Two micrometer heads set the height of a coating die, one at each end. Each needs a holder on top of the machine's head. That makes 120 a year.

Datum: the rear edge of the seat, on the holder's middle line. The seat is flat, 29 deep from front to back, with M4 threads 7 and 21 from the datum. They take 8.5 of screw. To either side of the middle line there is at least 11 of seat.

The micrometer's axis is vertical, 38.5 from the datum, so it hangs in front of the seat. Its stem is 9.5 across and 9 long, and its shoulder rests on the holder. It must be held without play, yet come out for replacement from the front.

The die pushes up on the spindle with 130 N at worst, when it lands unevenly on a sheet. The gap is read to 2 µm, so the holder should give by only a few micrometres.

The micrometer overhangs the front screw by 17.5 mm, and that lever sets the thickness. A plate 22 wide and 8 thick has I = 939 mm⁴. Taken as clamped at that screw, it gives 130 x 17.5³ / (3 x 69,000 x 939), about 4 µm. At the front screw's counterbore some 14 of the width is left whole, and the stress is near 15 MPa.

Eight thick also suits the 9 mm stem. It passes through a reamed 9.5 H7 bore, and a set screw from the front end grips it. That M4 thread runs the 5.75 from the bore's wall to the end, so the plate is 49 long.

The two fixing screws sink into 4.5 deep counterbores. The front corners are chamfered by 4.

It is milled from 6061 plate, cross drilled in a jig, and anodised with the bore masked.

CAD program (CadQuery, mm):

```python
"""Micrometer bracket."""

import cadquery as cq

CLEARANCE = {3: 3.4, 4: 4.5, 5: 5.5, 6: 6.6, 8: 9}
COUNTERBORE = {3: 6.5, 4: 8, 5: 9.5, 6: 11}
LEAD_IN = 0.5  # chamfer at the top of the stem's bore
MIKE_X = 38.5
MIKE_STEM = 9.5
MIKE_PLATE, MIKE_SCREW_X = (49, 22, 8), (7, 21)

length, _, high = MIKE_PLATE
bracket = (
    cq.Workplane("XY")
    .box(*MIKE_PLATE, centered=(False, True, False))
    .edges("|Z and >X")
    .chamfer(4)
)
bracket = (
    bracket.faces(">Z")
    .workplane(origin=(MIKE_X, 0, high))
    .cskHole(MIKE_STEM, MIKE_STEM + 2 * LEAD_IN, 90)
)
bracket = (
    bracket.faces(">X")
    .workplane(origin=(length, 0, high / 2))
    .hole(4, length - MIKE_X)  # M4
)
bracket = (
    bracket.faces(">Z")
    .workplane(origin=(0, 0, high))
    .pushPoints([(x, 0) for x in MIKE_SCREW_X])
    .cboreHole(CLEARANCE[4], COUNTERBORE[4], 4.5)
)

result = bracket
```
